Three identical shafts pass the drive through the robot's wrist to the tool. Each has a mitre gear at one end. At the other, two carry a belt pulley and the third plugs into a reducer.

From the gears' apex outward, each shaft meets:
- the gear, bore 20 mm with a 6 mm keyway, from 20 to 35, then 1 mm of shims;
- bearings 6004 (20 mm bore) at 36 to 48 and 106 to 118, then 1 mm of shims;
- a lip seal running at 51 to 58;
- the pulley with its side discs, bore 18 mm with a 6 mm keyway, from 123 to 148, or the reducer's 18 mm bore, with the same keyway, from 124 to 150.

Ahead of the gear, stay at least 14 mm from the apex and within 14 mm of the axis. Peak torque is 27 Nm, speed 2,730 rpm. That makes 4,500 a year.

One shaft serves all three places, because the pulley and the reducer have the same 18 mm bore and key.

A 24 mm head at the front holds the gear. Behind it runs a 20 mm seat, ground for a tight fit in gear and bearings. A circlip groove at 119 closes the stack. Moving shims between the gear's back and the circlip shifts the gear and sets its tooth contact.

The outer end is 17.98 mm across, so the pulley slides on. An M6 thread, 15 mm deep, takes the screw that clamps it.

The keyseat there is the weak section. It is 3.5 mm deep, which leaves a 14.5 mm core. At 27 Nm that sees 16 × 27,000 / (π × 14.5³) = 45 MPa in torsion, a little more beside the thread. The belt bends it too. It runs at a radius of 33.1 mm, so it pulls with 27,000 / 33.1 = 816 N, or about 1.5 times that, 1,220 N, with the slack run's tension. Its middle lies 9 mm beyond the keyseat's inner end, which adds 32 × 1,220 × 9 / (π × 14.5³) = 37 MPa. Together they make √(37² + 3 × 45²) = 86 MPa, which is still low for 16MnCr5.

That steel is chosen for the seal. Its lip rubs at 2,730 rpm, so the track is case-hardened. The shaft is turned, and its keyseats are milled.

The model, in build123d:

```python
"""Small bevel shaft."""

import math
from collections import namedtuple
from build123d import *

X, Y, Z = Vector(1, 0, 0), Vector(0, 1, 0), Vector(0, 0, 1)
CUT = Mode.SUBTRACT
MIDDLE = ((0, 0),)
Holes = namedtuple("Holes", "plane points d depth kind above pitch", defaults=("drill", 0, None))  # kind: drill, tap, ream, flat or sink
Seat = namedtuple("Seat", "plane d height inner chamfer", defaults=(0, 0))  # round; the plane is its floor
Pocket = namedtuple("Pocket", "plane length width radius height")  # oblong; the plane is its floor


def facing(normal, x=0, y=0, z=0):
    """The plane through a point that looks along a normal."""
    normal = Vector(normal).normalized()
    across = X if abs(normal.X) < 1e-6 else Y if abs(normal.Y) < 1e-6 else Z.cross(normal)
    return Plane((x, y, z), x_dir=across, z_dir=normal)


def corners(length, width):
    return [(a * length / 2, b * width / 2) for a, b in ((1, 1), (-1, 1), (-1, -1), (1, -1))]


def land(radius, start, end):
    """A straight stretch of a turned profile."""
    return [(radius, start), (radius, end)]


def groove(radius, clip, at):
    """A circlip's groove in a profile that runs toward +z."""
    return [(radius, at), (clip.groove / 2, at), (clip.groove / 2, at + clip.slot), (radius, at + clip.slot)]


def spots(holes, lift=0):
    """A place at the mouth of each hole."""
    return [holes.plane.location * Pos(x, y, lift) for x, y in holes.points]


PITCH = {3: 0.5, 4: 0.7, 5: 0.8, 6: 1, 8: 1.25, 10: 1.5, 12: 1.75, 16: 2, 20: 2.5}
SUNK_HEAD = 13.44  # ISO 10642 M6
PLAY = 0.04  # half of it comes off the diameter of the pulley's seat
GRIP = 0.007  # on the radius of the 20 mm seat, to draw the bearings' grip; the seat itself is ground to k5, 20.002 to 20.011
Bearing = namedtuple("Bearing", "bore outside width")
B6004 = Bearing(20, 42, 12)
Circlip = namedtuple("Circlip", "groove outside thickness slot")  # DIN 471
CLIP20 = Circlip(19, 25, 1.2, 1.3)
KEY_WIDTH = 6
KEY_LENGTH = 18
KEY_SUNK = 3.5
SHIM = 1  # a pack of DIN 988 rings
FLANGED_WIDTH = 22


def journal(bearing):
    """The radius of a bearing's seat, drawn with its grip."""
    return bearing.bore / 2 + GRIP


Bevel = namedtuple("Bevel", "teeth face seat")
BEVEL_LENGTH = 15
BEVEL_KEY = 14
BEVEL_HEAD = 3
SMALL_BEVEL = Bevel(18, 10, 36)
OUTER_BEARING_END, PULLEY_AT, SHAFT_END, PULLEY_BORE = 118, 123, 147.6, 18
GUIDE = 1.5
KEYSEAT = Pocket(Plane((PULLEY_BORE / 2 - KEY_SUNK, 0, PULLEY_AT + GUIDE + FLANGED_WIDTH / 2), x_dir=Z, z_dir=X), KEY_LENGTH, KEY_WIDTH, KEY_WIDTH / 2, KEY_SUNK)
END_HOLE = Holes(facing(Z, z=SHAFT_END), MIDDLE, 6, 15, "tap")
PULLEY_SEAT = [((PULLEY_BORE - PLAY / 2) / 2, PULLEY_AT), ((PULLEY_BORE - PLAY / 2) / 2, SHAFT_END - 0.3), (PULLEY_BORE / 2 - 0.3, SHAFT_END), (0, SHAFT_END)]


def bevel_front(bevel):
    return bevel.seat - SHIM - BEVEL_LENGTH


def bevel_keyseat(bevel, bore=B6004.bore):
    return Pocket(Plane((bore / 2 - KEY_SUNK, 0, bevel_front(bevel) + BEVEL_LENGTH / 2), x_dir=Z, z_dir=X), BEVEL_KEY, KEY_WIDTH, KEY_WIDTH / 2, KEY_SUNK)


def bevel_shaft_profile(bevel):
    front, seat = bevel_front(bevel), journal(B6004)
    return [(0, front - BEVEL_HEAD), *land(12, front - BEVEL_HEAD, front), (seat, front), *groove(seat, CLIP20, OUTER_BEARING_END + SHIM), (seat, PULLEY_AT - 0.5), (9.8, PULLEY_AT), *PULLEY_SEAT]


def outline(points):
    """A flat face through corners (x, y) or (x, y, radius)."""
    flat, turns = [Vector(p[0], p[1]) for p in points], []
    for k, (corner, given) in enumerate(zip(flat, points)):
        if len(given) < 3:
            turns.append((corner,))
            continue
        back, on = (flat[k - 1] - corner).normalized(), (flat[(k + 1) % len(flat)] - corner).normalized()
        half = math.radians(back.get_angle(on)) / 2
        leg = given[2] / math.tan(half)
        turns.append((corner + back * leg, corner + (back + on).normalized() * given[2] * (1 / math.sin(half) - 1), corner + on * leg))
    edges = []
    for turn, following in zip(turns, turns[1:] + turns[:1]):
        if len(turn) == 3:
            edges.append(Edge.make_three_point_arc(*turn))
        if (following[0] - turn[-1]).length > 1e-6:
            edges.append(Edge.make_line(turn[-1], following[0]))
    return Face(Wire(edges))


def oblong(length, width, radius=0):
    return outline([(*p, radius) if radius else p for p in corners(length, width)])


def turned(profile, plane=Plane.XY, mode=Mode.ADD, start=0, arc=360):
    """Revolves a profile of (radius, height) about the plane's normal."""
    revolve(plane.location * Rot(0, 0, start) * Rot(90, 0, 0) * outline(profile), Axis(plane.origin, plane.z_dir), arc, mode=mode)


def drilling(holes):
    """The drill's diameter and its full depth."""
    if holes.kind == "tap":
        pitch = holes.pitch or PITCH[holes.d]
        return round(holes.d - pitch + 0.01, 1), holes.depth + 1.6 * pitch
    return (holes.d - (0.3 if holes.d <= 13 else 0.5), holes.depth + 1) if holes.kind == "ream" else (holes.d, holes.depth)


def flat_bottomed(holes):
    return holes.kind == "flat" or drilling(holes)[0] > 25


def cutter(feature):
    """The room that a machined feature takes out."""
    if isinstance(feature, Pocket):
        return [Solid.extrude(feature.plane * oblong(*feature[1:4]), feature.plane.z_dir * (feature.height + 0.5))]
    r = feature.d / 2
    if isinstance(feature, Seat):
        top, c = feature.height + 0.5, feature.chamfer
        profile, places = [(0, 0), (r, 0), *([(r, feature.height - c), (r + c + 0.5, top)] if c else [(r, top)]), (0, top)], [feature.plane.location]
    else:
        drill, depth = drilling(feature)
        core = [(drill / 2, -feature.depth), (drill / 2, -depth)] if depth > feature.depth else []
        mouth = [(SUNK_HEAD / 2 + 0.5, 0.5), (r, r - SUNK_HEAD / 2)] if feature.kind == "sink" else [(r, feature.above + 0.5)]
        profile = [(0, feature.above + 0.5), *mouth, (r, -feature.depth), *core, (0, -depth - 0.3 * drill * (not flat_bottomed(feature)))]
        places = spots(feature)
    shape = Solid.revolve(Plane.XZ * outline(profile), 360, Axis.Z)
    return [place * shape for place in places]


def machine(*features):
    add([room for feature in features for room in cutter(feature)], mode=CUT, clean=False)


def lathed(profile, *features):
    with BuildPart() as part:
        turned(profile)
        if features:
            machine(*features)
    return part.part


bevel = SMALL_BEVEL

result = lathed(bevel_shaft_profile(bevel), bevel_keyseat(bevel), KEYSEAT, END_HOLE)
```
